When a welding torch bracket is taken off its robot and put back, the wire must point at the same spot. A dowel already fixes the bracket's angle and four M6 screws clamp it. What is missing is a part that centres it.

The robot's tool flange has a 25 H7 recess, at least 6 mm deep. The aluminium bracket has a 25 mm recess too, 6 mm deep, facing it. The two faces must meet flat. The part stays in the bracket when that comes off, and slides into the flange by hand.

In a hard stop, 6 kg of torch load at 3 g pushes sideways with 180 N; the screws' friction normally takes it. Expect dust and many changes. 1,200 a year.

One ring with two fits does this. The half in the bracket is 25.04 mm in diameter over 4.5 mm, a press fit, so it stays there. The other half is 24.98 mm, which leaves a few hundredths in the H7 recess: close enough to centre the torch, and free enough to go in by hand.

It stands 5 mm out of the bracket. The flange's recess is at least 6 mm deep, so the ring never touches bottom and the faces meet. A 0.5 mm chamfer at each end leads it in.

I turn it in C45 and blacken it, because an aluminium edge would wear with each change. The bore is 16 mm, which leaves a 4.5 mm wall. The 180 N would press on the standing half with only 180 / (25 × 4.5) = 1.6 MPa.

The model, in CadQuery:

```python
"""Centring ring."""

import cadquery as cq

LEAD = 0.5
FLANGE_RECESS = 25
RING_SEAT, RING_OUT = 6, 5  # the ring that centres the bracket in the flange's ISO 9409 recess
SLIP, TIGHT = 0.04, 0.04
BORE = 16

slip_radius = (FLANGE_RECESS - SLIP / 2) / 2
tight_radius = (FLANGE_RECESS + TIGHT) / 2
bore_radius = BORE / 2

# half section (radius, z), with a lead-in on each edge that stands out
outside = [
    (slip_radius - LEAD, -RING_OUT),
    (slip_radius, -RING_OUT + LEAD),
    (slip_radius, 0),
    (tight_radius, 2 * LEAD),
    (tight_radius, RING_SEAT - LEAD),
    (tight_radius - LEAD, RING_SEAT),
]
inside = [
    (bore_radius + LEAD, -RING_OUT),
    (bore_radius, -RING_OUT + LEAD),
    (bore_radius, RING_SEAT - LEAD),
    (bore_radius + LEAD, RING_SEAT),
]

result = (
    cq.Workplane("XZ")
    .polyline(outside + inside[::-1])
    .close()
    .revolve(360, (0, 0), (0, 1))
)
```
